Job: cover the end of a thumb in a data glove and turn the angle sensor at its end joint.

Datum is the joint's axis; x forward, z up from the nail, sensor at +y, mm. The thumb is 20.5 wide and ends about 24 ahead.

The shell behind has a cheek at y = -12.3 and a sensor plate at y = 13 (inner faces). It swings us from 12° past straight to 80° bent. Its straight stops stand at z = 6 to 8 on both sides. Its one bent stop is at +y, met 44° below forward at radius 11 to 13.5.

Pin at -y: 4.44 journal, head 5.7 x 0.35 with its underside at y = -10.9. Pin at +y: a 5.5 key with flats 4 apart, from y = 12.7 inward for 1.8, then a 6 x 0.3 flange; the flats face 45° below forward. Two foam pads, 4.5 long, 7 wide and 2 thick, are glued over the nail to a flat seat at z = 9, with their middles at x = 6.25 and 16.25.

Expect 20 N at 27.5 ahead, sweat, and ten pieces a year.

The angle is only as good as the grip on the key, so the +y ear is the thicker one: 2.2 mm, of which 1.8 mm is a broached keyhole and the rest a counterbore for the flange. The -y ear is 1.5 mm thick, with a reamed 4.5 mm bore and the pin's head sunk in it. Neither pin touches the thumb.

It is a closed thimble in PETG, printed palm side down to the wearer's size. The bore is 21 mm wide at the joint and the cap reaches 27.5 mm ahead of it, with a rounded tip.

A 20 N push makes 550 N mm. Two lugs meet the straight stops at a mean 7 mm, 39 N each. Bent, a single spur outside the +y wall carries 550/12.25 = 45 N. Its upper front side runs out at a slant, so that the next finger slides over it; its other sides are square and can still catch a thread. The palm side's rear edge is cut back and rounded for the skin.

The part in FreeCAD (millimetres):

```python
"""Thumb cap."""

import math
import FreeCAD as App
import Part
from FreeCAD import Vector


class Record:
    """Values by the names in fields, in that order."""
    fields = ""

    def __init__(self, *values):
        for name, value in zip(self.fields.split(), values):
            setattr(self, name, value)


class Digit(Record):
    fields = "at yaw pitch roll flex curl side half tip_half high base skirt middle cap thin window slot root knuckle joint end_joint deep"


DIGITS = {
    "Index": Digit((90, 44.6, 20), 10, 4, -6, 17, 1, 1, 10.7, 9.8, 10, 32, 21.5, 22, 20, 2, 5.5, 2.6, 10.5, 42, 18, 16, 16.5),
    "Middle": Digit((99.5, 14.6, 23.5), 5, 3, -2, 17, 1, 1, 11, 10.2, 10, 36.5, 23, 27, 23, 2, 6, 3, 5, 45, 18.5, 17, 16.5),
    "Ring": Digit((97.5, -13.8, 21), 0, 4, 7, 11, 1, -1, 10.8, 10.2, 10, 38, 22, 24.5, 23, 2, 7, 2.6, 5, 44, 18, 16, 16),
    "Little": Digit((80.5, -42.6, 19), -4, 6, 9, 4, 2, -1, 10, 9.5, 9.5, 29, 21, 25, 23, 2, 7, 3.5, 5, 34, 14.5, 13.5, 13.5),
    "Thumb": Digit((32, 61.5, 19.5), 25, 0, -60, -9, 0, 1, 12, 12, 11.5, 33, 22, 0, 27.5, 4, 3, 0, 0, 36, 20.5, 20.5, 18),
}
FINGER_PLAY = 0.5  # a bore is so much wider than its joint, and nothing stands inside it


class Swing(Record):
    fields = "over bend notch stop heel neck knee band"


END_SWING = Swing(0, 70, 48, 7, 6, 1.5, 7, 12)
THUMB_SWING = Swing(12, 80, 44, 8, 0, 3, 9, 12.5)
EAR_R = 4.8
EAR_GAP = 0.3
SENSOR_EAR = 0.7  # what the ear and its arm stand out on the sensor's side
EAR_RAMP = 2.5
LEDGE_Z = 5.2  # top of the arms beside a window
STOP_BAND, STOP_RELIEF = 2, 0.4
LUG_T = 1.5
LUG_TOP = 1.2
HEEL_BAND, SENSOR_HEEL, SPUR_T, SPUR_FLAT, SPUR_SLANT, SPUR_ROOT = 2.5, 11, 1.6, 3.5, 1.4, 5
SKIN_GAP, SKIN_EDGE_R, PALM_CORNER_R = 5, 0.5, 2
PALM_EDGE = 3.3
ARM_L = 13
FULLNESS = 2.5  # of a shell's section: 2 is an ellipse
CAP_DOME, CAP_TAPER, CAP_STEP, CAP_LIFT, CAP_ROW = 8, 0.6, 0.8, 0.8, 2.5
DOME_STEPS = ((0, 1), (0.35, 0.96), (0.62, 0.85), (0.82, 0.68), (0.94, 0.46), (1, 0.18))  # share of the dome's depth, share of its width
FAR = 40  # beyond any shell
PIN_BORE = 4.5
PIN_SEAT = 1
PIN_HEAD, HEAD_PLAY, PIN_CHAMFER = (5.7, 0.35), 0.2, 0.3
KEY_BORE = 5.5
KEY_FLATS = 4
KEY_L = 1.8
KEY_FLANGE = (6, 0.3)
KEY_TURN = 45  # of the flats on a straight finger: the whole swing stays on the sensor's track
ROOF_DROP = 1


def polar(r, angle):
    return r * math.cos(math.radians(angle)), r * math.sin(math.radians(angle))


def prism(points, direction):
    return Part.Face(Part.makePolygon([*points, points[0]])).extrude(direction)


def oval(x, half, high, z=0.0):
    """A finger's section at x; its seam lies on the palm side."""
    full = lambda c: math.copysign(abs(c) ** (2 / FULLNESS), c)
    points = [Vector(x, half * full(v), z - high * full(u)) for u, v in (polar(1, 22.5 * k) for k in range(16))]
    curve = Part.BSplineCurve()
    curve.interpolate(points, PeriodicFlag=True)
    return Part.Wire([curve.toShape()])


def side_wall(d):
    """What the wearer's joint leaves of the shell's width, at the sensed hinge."""
    return d.half - (d.joint + FINGER_PLAY) / 2


def tip_wall(d):
    return d.tip_half - (d.end_joint + FINGER_PLAY) / 2


def second_roof(d):
    """To the pads' flat seat in the shell that turns the sensor."""
    return d.high - side_wall(d) - ROOF_DROP


def skin_loft(sections):
    return Part.makeLoft(sections, True, False, False, 8)


def roofed_bore(sections, roof):
    return skin_loft(sections).cut(Part.makeBox(4 * FAR, FAR, FAR, Vector(-2 * FAR, -FAR / 2, roof)))


def palm_edge(angle, knee, band, high):
    """A shell's edge on the palm side. Out to knee it runs half the skin's gap short of the V's middle line, which lies at angle under the finger's axis; then down to its band's square end."""
    (u, v), (du, dv) = polar(knee, -angle), polar(SKIN_GAP / 2, 90 - angle)
    return [(SKIN_GAP / 2 / math.sin(math.radians(angle)), 0), (u + du, v + dv), (band, PALM_EDGE - high), (band, -FAR)]


def corner_arc(before, corner, after, r):
    """Start, middle and end of the arc that rounds a corner."""
    a, b = (before - corner).normalize(), (after - corner).normalize()
    angle = a.getAngle(b) / 2
    middle = (a + b).normalize() * (r / math.sin(angle) - r)
    return corner + a * (r / math.tan(angle)), corner + middle, corner + b * (r / math.tan(angle))


def moving_profile(swing, rear, window, front):
    """Side view of a shell that turns on an inner ear: the ear, the window over the joint, its rear edge on the palm side, then the points in front."""
    outline = [*rear, *front, (window, FAR), (window, LEDGE_Z), (STOP_RELIEF, LEDGE_Z)]
    points = [Vector(x, 0, z) for x, z in outline]
    radii = [PALM_CORNER_R if -FAR < z < 0 else 0 for x, z in (*rear, *front)] + [0, 0.7 * window, 0]
    ear_top = Vector(STOP_RELIEF, 0, math.sqrt(EAR_R ** 2 - STOP_RELIEF ** 2))

    # the neck's arc touches the rear edge and the ear
    along = (points[1] - points[0]).normalize()
    out = Vector(along.z, 0, -along.x)
    aside = swing.neck - SKIN_GAP / 2
    centre = along * math.sqrt((EAR_R + swing.neck) ** 2 - aside ** 2) + out * aside
    neck_start = centre * (EAR_R / (EAR_R + swing.neck))
    neck_end = centre - out * swing.neck
    neck_middle = centre + (neck_start + neck_end - centre * 2).normalize() * swing.neck

    edges, last = [], neck_end
    for before, corner, after, r in zip(points, points[1:], points[2:] + [ear_top], radii[1:]):
        if r:
            start, middle, end = corner_arc(before, corner, after, r)
            edges += [Part.LineSegment(last, start), Part.Arc(start, middle, end)]
            last = end
        else:
            edges.append(Part.LineSegment(last, corner))
            last = corner
    edges += [
        Part.LineSegment(last, ear_top),
        Part.Arc(ear_top, Vector(-EAR_R, 0, 0), neck_start),
        Part.Arc(neck_start, neck_middle, neck_end),
    ]
    return Part.Face(Part.Wire([edge.toShape() for edge in edges]))


def skin_edges(shell, bore, rear):
    """The edges in which a shell's bore meets its V."""
    line = Part.makePolygon([Vector(x, 0, z) for x, z in rear])
    on_v = lambda p: p.z < 0 and line.distToShape(Part.Vertex(p.x, 0, p.z))[0] < SKIN_EDGE_R
    found = []
    for edge in shell.Edges:
        points = edge.discretize(11)[1::4]
        if all(on_v(p) for p in points) and bore.distToShape(Part.Vertex(points[1]))[0] < 0.01:
            found.append(edge)
    return found


def arm_length(swing, way, side):
    return ARM_L if way == side else swing.stop - 1


def stop_lugs(swing, half, side):
    """They bear on the horns of the shell behind when the digit is straight, and run out along the arms."""
    lugs = []
    for way in (1, -1):
        foot, band, low = arm_length(swing, way, side), swing.stop - STOP_BAND, EAR_R - 1
        points = [(STOP_RELIEF, low), (foot, low), (foot, LEDGE_Z), (LUG_TOP, swing.stop), (0, swing.stop), (0, band), (STOP_RELIEF, band - STOP_RELIEF)]
        lugs.append(prism([Vector(x, way * half, z) for x, z in points], Vector(0, -way * LUG_T, 0)))
    return lugs


def key_section(grow, y):
    r, flat = KEY_BORE / 2 + grow, KEY_FLATS / 2 + grow
    h = math.sqrt(r ** 2 - flat ** 2)
    a, b, c, d = Vector(flat, y, -h), Vector(flat, y, h), Vector(-flat, y, h), Vector(-flat, y, -h)
    edges = [Part.LineSegment(a, b), Part.Arc(b, Vector(0, y, r), c), Part.LineSegment(c, d), Part.Arc(d, Vector(0, y, -r), a)]
    return Part.Wire([edge.toShape() for edge in edges]).rotated(Vector(0, 0, 0), Vector(0, 1, 0), KEY_TURN)


def ear_face(half, way, side):
    """From a digit's middle to the outer face of an inner ear."""
    return half + (SENSOR_EAR if way == side else 0)


def spurs(swing, half, side, depth=0.0):
    """They meet the heels in a fist, and run out at a slant, so that the next finger slides over them; depth: how far their roots reach toward the wall.
    The thumb has one only, on its sensor's side."""
    along = lambda angle: Vector(math.cos(math.radians(angle)), 0, -math.sin(math.radians(angle)))
    stops = []
    for way in (1, -1):
        radius, under = SENSOR_HEEL if way == side else swing.heel, ear_face(half, way, side) + EAR_GAP
        if radius:
            points = [(0, under - depth), (SPUR_FLAT + SPUR_SLANT * (SPUR_T + depth), under - depth), (SPUR_FLAT, under + SPUR_T), (0, under + SPUR_T)]
            place = lambda u, v: along(swing.notch) * radius + along(swing.notch - 90) * u + Vector(0, way * v, 0)
            stops.append(prism([place(u, v) for u, v in points], along(swing.notch) * HEEL_BAND))
    return stops


def arms(swing, half, side):
    """The flat inner ears; the one on the sensor's side is the longer and the thicker."""
    edge = lambda way: [(-EAR_R - 0.5, way * ear_face(half, way, side)), (arm_length(swing, way, side), way * ear_face(half, way, side)),
                        (arm_length(swing, way, side) + EAR_RAMP, way * 0.82 * half)]
    return prism([Vector(x, y, -LEDGE_Z) for x, y in edge(-1) + edge(1)[::-1]], Vector(0, 0, 2 * LEDGE_Z))


def inner_ear_holes(half, side):
    """A keyhole with its lead-in on the sensor's side, a running bore on a plain side; each is counterbored from inside, for the pin's flange or head."""
    holes = []
    for way in (1, -1):
        face, out = ear_face(half, way, side), Vector(0, way, 0)
        if way == side:
            holes.append(Part.Face(key_section(0, 0)).extrude(out * face))
            holes.append(Part.makeLoft([key_section(0, way * (face - PIN_CHAMFER)), key_section(PIN_CHAMFER, way * face)], True, True))
        else:
            holes.append(Part.makeCylinder(PIN_BORE / 2, face, Vector(0, 0, 0), out))
        head, seat = (KEY_FLANGE[0], KEY_L) if way == side else (PIN_HEAD[0], PIN_SEAT)
        holes.append(Part.makeCylinder((head + HEAD_PLAY) / 2, face - seat, Vector(0, 0, 0), out))
    return holes


def thimble(d, inset=0.0):
    """Sections of a cap, at even steps along its skin: the nail side runs straight, the pad side rises to a round tip."""
    half, high = d.tip_half - 0.1 - inset, d.high - (CAP_STEP if d.middle else 0) - inset
    start, neck = -EAR_R - 1 - inset, d.cap - CAP_DOME
    count = round((neck - start) / CAP_ROW)
    rows = [(start + (neck - start) * k / count, 1) for k in range(count)] + [(neck + (CAP_DOME - inset) * t, f) for t, f in DOME_STEPS]
    thin = lambda x: d.thin * (max(x, 0) / d.cap) ** 1.5
    return [oval(x, (half - CAP_TAPER * x / d.cap) * f, (high - thin(x)) * f, CAP_LIFT * thin(x)) for x, f in rows]


d = DIGITS["Thumb"]

swing, side, window = (END_SWING, 0, d.slot) if d.middle else (THUMB_SWING, d.side, d.window)
bore = roofed_bore(thimble(d, tip_wall(d) - 0.1), FAR if d.middle else second_roof(d))
rear = palm_edge(swing.notch, swing.knee, swing.band, d.high - CAP_STEP)
profile = moving_profile(swing, rear, window, [(FAR, -FAR), (FAR, FAR)])

cap = skin_loft(thimble(d))
cap = cap.fuse(arms(swing, d.tip_half, side))
cap = cap.fuse(spurs(swing, d.tip_half, side, SPUR_ROOT))
cap = cap.cut(bore)
cap = cap.common(profile.translated(Vector(0, -FAR, 0)).extrude(Vector(0, 2 * FAR, 0)))
cap = cap.makeFillet(SKIN_EDGE_R, skin_edges(cap, bore, rear))
cap = cap.fuse(stop_lugs(swing, d.tip_half, 0))
cap = cap.fuse(spurs(swing, d.tip_half, side)).removeSplitter()
cap = cap.cut(inner_ear_holes(d.tip_half, side))

result = cap
Part.show(result)
```
